Thigh and shank of a walking exoskeleton are telescopes, set for each wearer over 70 mm in steps of 10 mm, and this is the sliding member. One end stands on the floor of a 25 mm socket at least 33 mm deep, with M4 bolts through it from front to back 16 and 26 mm above the floor and set screws pressing from the side at the same heights; the other end slides in a reamed 25 mm bore and is fixed by two M4 bolts from front to back, the farther one 246 mm from the floor at the longest setting, while at the shortest a fixed bolt crosses that bore at 266 mm. The joint motors bend it from front to back with up to 60 N m; it should be light, and 40 are needed a year.

Standard 25 × 2.5 mm tube in 6061-T6 nearly fits as it comes. It is sawn, cross-drilled and ground to 24.9 mm, which slides in the reamed bore without rattling.

The length follows from the two ends of the range. The farthest bolt needs a hole at 246 mm, and 6 mm from its middle to the tube's end leaves 3.85 mm of metal beyond it, so 252 mm. At the shortest setting that still leaves 12 mm to the fixed bolt.

Holes of 4.3 mm run from front to back every 10 mm, starting 6 mm from each end, so they meet the socket's bolts at 16 and 26 mm whichever way up the tube goes in. The sideways rows are shifted by 5 mm; the set screws then press on metal between holes.

The weakest section is at a front hole: 60,000 N mm / 672 mm³ = 89 MPa, about a third of the yield strength. That leaves room for the rise at the hole's edge.

CAD program (CadQuery, mm):

```python
"""Inner tube. Its upper end lies at z = 0, and the end that stands on the socket's floor at z = -252."""

import cadquery as cq

INNER_D, INNER_BORE, INNER_L = 24.9, 20, 252  # ground; a link can be set 40 shorter to 30 longer, for wearers of 1.55 to 1.85 m
TUBE_HOLE, TUBE_PITCH, TUBE_EDGE = 4.3, 10, 6  # ISO 273 fine, for M4


def tube_rows(length, shift=0):
    return range(TUBE_EDGE + shift, length - TUBE_EDGE + 1, TUBE_PITCH)


d = INNER_D
bore = INNER_BORE
length = INNER_L

piece = cq.Workplane("XY").circle(d / 2).circle(bore / 2).extrude(-length)

holes_back = (
    cq.Workplane("XZ", origin=(0, d / 2, 0))
    .pushPoints([(0, -z) for z in tube_rows(length)])
    .circle(TUBE_HOLE / 2)
    .extrude(d)
)
holes_out = (
    cq.Workplane("YZ", origin=(-d / 2, 0, 0))
    .pushPoints([(0, -z) for z in tube_rows(length, TUBE_PITCH // 2)])
    .circle(TUBE_HOLE / 2)
    .extrude(d)
)

result = piece.cut(holes_back).cut(holes_out)
```
